We need the reel that stores clean tape in a throwaway connector cleaner: 7 m of woven tape, 4.5 wide and 0.08 thick.

Take z = 0 at the top of the ring it runs on, radius 11.5 to 12.5. The fixed post is 3.8 thick at its foot and tapers to 3.6. From above, a fixed crown reaches down to z = 6.85 between radii 5.3 and 7, with 36 notches 0.85 wide and 0.3 deep. A boss of radius 3.7 round the post reaches down to z = 6.55. Further out, fixed ribs stand at z = 9.25 over radii 13 to 14, and at z = 7.95 beyond radius 17. Sideways, the nearest neighbour starts at radius 20.

The reel must turn with about 8 N mm of drag, so that it neither runs on nor lets the tape go slack, and it must stay down on its ring. The tape's inner end must hold without glue. Dry indoor use. 200,000 a year.

I get the drag from the crown and add no separate brake. Two fingers are cut free in the floor of a well that takes the crown, and their noses press up into the notches. This also holds the reel down. The reel is moulded in acetal, which is springy and slides well.

Each finger is 1.9 wide, 0.9 thick and about 10 long to its nose: roughly 0.9 N/mm. Bent 0.5 over a crest, it gives 0.45 N. Two fingers at radius 6.15, climbing a 35 degree flank with some friction, give 2 x 0.45 x 6.15 x 1.04 = 5.8 N mm. They also press the reel onto its ring, where friction of 0.2 at radius 12 adds 2 x 0.45 x 12 x 0.2 = 2.2 N mm: 8 N mm in all. The strain is under 1%.

A drum of radius 12.5 holds 7 m at radius 18.3, inside flanges of 19. The groove is 4.8 wide at the drum and flares slightly, for the slides that form it. The tape's end is laced through two slots, and the first turns trap it.

The model, in CadQuery:

```python
"""Supply reel. Two fingers stand free in the well's floor and drag on the fixed crown; with the ring's friction, the reel turns with about 8 N mm.

Here z = 0 is the middle of the reel's height. The top of the ring lies at z = -3.75, as the reel is drawn 0.15 above it.
"""

import cadquery as cq

post_d = 3.8
flange_r, reel_h, drum_r = 19, 7.2, 12.5
anchor_w, anchor_pitch = 1, 3
dish_r, dish_z, dish_t, well_r, floor_z, floor_t = 14.5, 4.9, 1, 8, 2.5, 0.9
crown_r0 = 5.3
crown_r1 = 7
crown_z = 3.1
notch_w = 0.85
notch_h = 0.3
finger_x = 4.95
finger_w = 1.9
finger_angle = -40
finger_slot = 1
finger_preload = 0.35
tape_w = 4.5
lane_h = tape_w + 0.3


def anchor_slots():
    """The tape's end is laced through two slots in the drum, and its first turns trap it."""
    return (
        cq.Workplane("YZ")
        .workplane(offset=drum_r - 1.5)
        .pushPoints([(-anchor_pitch / 2, 0), (anchor_pitch / 2, 0)])
        .rect(anchor_w, tape_w + 0.1)
        .extrude(2)
    )


def bobbin(floor):
    """The reel without its fingers: hub, well, dish, drum and flanges."""
    h, t, bore, lean = reel_h / 2, floor_t, post_d / 2 + 0.08, 0.06
    hub = [(bore, floor), (bore + lean, 0.2 - h), (bore + 1 - lean, 0.2 - h), (bore + 1, floor - t)]
    lead = [(well_r + 0.5, floor - t), (well_r + 1, floor - t + 0.35)]  # bevels the well's lower edge
    under_dish = [(well_r + 1 + lean, dish_z - dish_t), (drum_r - 1 - lean, dish_z - dish_t), (drum_r - 1 + lean, -h)]
    groove = [(flange_r, -h), (flange_r, -lane_h / 2 - 3 * lean), (drum_r, -lane_h / 2), (drum_r, lane_h / 2), (flange_r, lane_h / 2 + 3 * lean), (flange_r, h)]
    dish = [(dish_r, h), (dish_r - lean, dish_z), (well_r + lean, dish_z), (well_r, floor)]
    return (
        cq.Workplane("XZ")
        .polyline(hub + lead + under_dish + groove + dish)
        .close()
        .revolve(360, (0, 0, 0), (0, 1, 0))
        .cut(anchor_slots())
    )


x0, x1, top = finger_x - finger_w / 2, finger_x + finger_w / 2, crown_z + notch_h + finger_preload

floor_plane = cq.Workplane("XY", origin=(0, 0, floor_z))
bridge = floor_plane.rect(2 * (x0 - finger_slot), 3 * well_r).extrude(-floor_t)
finger = (
    floor_plane
    .polyline([(x0, well_r), (x0, -4.1), (x1 - 1, -4.9), (x1, -4.1), (x1, well_r)])
    .close()
    .extrude(-floor_t)
)
windows = (
    floor_plane.circle(well_r)
    .extrude(-floor_t)
    .cut(bridge)
    .cut(finger)
    .cut(finger.rotate((0, 0, 0), (0, 0, 1), 180))
)

nose = (
    cq.Workplane("YZ")
    .workplane(offset=(crown_r0 + crown_r1) / 2)
    .polyline([(-notch_w / 2, floor_z), (notch_w / 2, floor_z), (0.08, top), (-0.08, top)])
    .close()
    .extrude(0.5, both=True)
)

result = (
    bobbin(floor_z)
    .cut(windows)
    .union(nose.rotate((0, 0, 0), (0, 0, 1), finger_angle))
    .union(nose.rotate((0, 0, 0), (0, 0, 1), finger_angle + 180))
)
```
